- Keep light rain out of a drone's fuselage, round its top hatch.
- The hatch's flat frame closes onto a flat plywood sill. Hard stops at the rear hold the two 2.7 mm apart. At the front the hatch's tongue holds it down, with 0.3 mm of upward play.
- Both have the same opening: 590 mm long, about 135 wide at the front, 152 in the middle and 115 at the rear, with gently curved sides.
- Beside the opening the hatch's frame is 8 mm wide at its narrowest, and the sill about 10 mm, up to the fuselage skin.
- Behind the opening stand two round stops, 12 mm in diameter, centred 12 mm from its rear edge and 39 mm either side of the centre line.
- Ahead of it, a notch for the hatch's tongue begins 11 mm from the front edge.
- The hatch is opened for every battery change, from -10 to 45 °C.
- 100 a year.

Rain must not find a joint, so the gasket is one closed ring. It is laser-cut from closed-cell foam sheet, which does not soak up water. No die is needed for 100 a year.

The foam is 4 mm thick. When the hatch stands on its stops it is squeezed to 2.7 mm at the rear, which is a third. At the front it pushes the tongue up through its play, and is squeezed to 3.0 mm, which is a quarter. That takes up unevenness in the sill, and the stops keep the foam from being crushed further.

The ring is 4.5 mm wide and starts 0.5 mm back from the opening, so its outer edge lies 5 mm out. That fits under the frame's 8 mm and on the wider sill, and passes 1 mm ahead of the two stops, whose screws therefore lie outside the seal. At the front it clears the tongue's notch by 6 mm.

The part in CadQuery (millimetres):

```python
"""Hatch gasket. x runs across from the centre line and y aft from the fuselage's nose, so the opening's edges lie at y = 158 and 748; the ring's z = 0 is the middle of its thickness."""

import math
import cadquery as cq

SEAM = 0.09  # half the glue line between two formed halves
BOND = 0.15  # glue line under a skin
HULL = [(0, 0, 236, 236, 236, 0), (40, 53, 191, 236, 280, 0), (140, 90, 148, 224, 328, 0), (290, 112, 126, 198, 358, 5),
        (450, 123, 119, 172, 368, 21), (620, 127, 119, 161, 368, 31), (780, 120, 129, 163, 357, 44), (900, 79, 144, 180, 346, 20),
        (1050, 53, 166, 214, 333, 5), (1250, 42, 196, 252, 319, 0), (1430, 39, 214, 268, 312, 0), (1600, 34, 226, 274, 308, 0)]
HULL_FULLNESS, CHINE_HEIGHT = 2.5, 40
HULL_DRAFT = 1.5  # from the seam along back and belly
HULL_WALL = 1.5
ROOM = HULL_WALL + BOND
HATCH_Z = 292
THIN_PLY = 3
GASKET_T = 4
GASKET_W = 4.5
OPENING_Y = (158, 748)
OPENING_HALF = 76
LEDGE = 8


def fair(knots, values):
    """The fair curve (a natural spline) through values at knots, as a function."""
    h = [b - a for a, b in zip(knots, knots[1:])]
    rate = [(b - a) / step for a, b, step in zip(values, values[1:], h)]
    upper, rest = [0.0], [0.0]
    for k in range(1, len(h)):
        pivot = 2 * (h[k - 1] + h[k]) - h[k - 1] * upper[-1]
        rest.append((6 * (rate[k] - rate[k - 1]) - h[k - 1] * rest[-1]) / pivot)
        upper.append(h[k] / pivot)
    bend = [0.0]
    for u, r in zip(upper[::-1], rest[::-1]):
        bend = [r - u * bend[0]] + bend

    def at(s):
        k = min(max(sum(knot <= s for knot in knots) - 1, 0), len(h) - 1)
        t = (s - knots[k]) / h[k]
        return (1 - t) * values[k] + t * values[k + 1] - h[k] ** 2 / 6 * t * (1 - t) * ((2 - t) * bend[k] + (1 + t) * bend[k + 1])
    return at


def spread(first, last, count):
    return [first + (last - first) * k / (count - 1) for k in range(count)]


HULL_LINES = [fair([math.sqrt(row[0]) for row in HULL], column) for column in list(zip(*HULL))[1:]]


def hull_spot(y, angle):
    """x and z of the outer skin at y; the angle runs from 0 on the back to pi under the belly."""
    width, belly, widest, back, chine = (line(math.sqrt(y)) for line in HULL_LINES)
    sin, cos = math.sin(angle), math.cos(angle)
    full = (abs(sin) ** HULL_FULLNESS + abs(cos) ** HULL_FULLNESS) ** (-1 / HULL_FULLNESS)
    rise = cos * full * (back - widest if cos > 0 else widest - belly)
    x = sin * full * (width - chine + chine * (1 + (rise / CHINE_HEIGHT) ** 2) ** -1.5)
    return x, widest + rise - x * cos * full * math.tan(math.radians(HULL_DRAFT))


def hull_outline(y, inset=0.0, steps=32):
    """Evenly spaced (x, z) from the back to the belly on the left side, lying inset under the outer skin."""
    fine = [hull_spot(y, math.pi * k / 240) for k in range(241)]
    run = [0]
    for a, b in zip(fine, fine[1:]):
        run.append(run[-1] + math.dist(a, b))
    points = []
    for i in range(steps + 1):
        s = run[-1] * i / steps
        k = min(sum(length <= s for length in run) - 1, 239)
        angle = math.pi / 240 * (k + (s - run[k]) / (run[k + 1] - run[k]))
        (x, z), (x0, z0), (x1, z1), (x2, z2) = (hull_spot(y + dy, angle + da) for dy, da in ((0, 0), (0, -0.01), (0, 0.01), (0.01, 0)))
        side = math.hypot(x1 - x0, z1 - z0)
        nx, nz = (z0 - z1) / side, (x1 - x0) / side
        depth = inset * math.hypot(1, ((x2 - x) * nx + (z2 - z) * nz) / 0.01)
        points.append((x - nx * depth if 0 < i < steps else SEAM, z - nz * depth))
    return points


def hull_half(y, z, inset=0.0):
    """Half the width at y and z; nothing above the back or under the belly."""
    points = hull_outline(y, inset, 128)
    return next((a[0] + (b[0] - a[0]) * (z - a[1]) / (b[1] - a[1]) for a, b in zip(points, points[1:]) if a[1] >= z > b[1]), 0)


def hatch_opening(grow=0.0):
    halves = [min(hull_half(y, HATCH_Z + THIN_PLY, ROOM) - LEDGE, OPENING_HALF) + grow for y in spread(*OPENING_Y, 15)]
    side = list(zip(halves, spread(OPENING_Y[0] - grow, OPENING_Y[1] + grow, 15)))
    other = [(-x, y) for x, y in side[::-1]]
    steps = list(range(len(side)))
    return (
        cq.Workplane("XY")
        .spline(side, parameters=steps)
        .lineTo(*other[0])
        .spline(other, parameters=steps)
        .close()
    )


gasket = (
    hatch_opening(0.5 + GASKET_W)
    .extrude(GASKET_T / 2)
    .cut(hatch_opening(0.5).extrude(GASKET_T / 2))
    .mirror("XY", union=True)
)

result = gasket
```
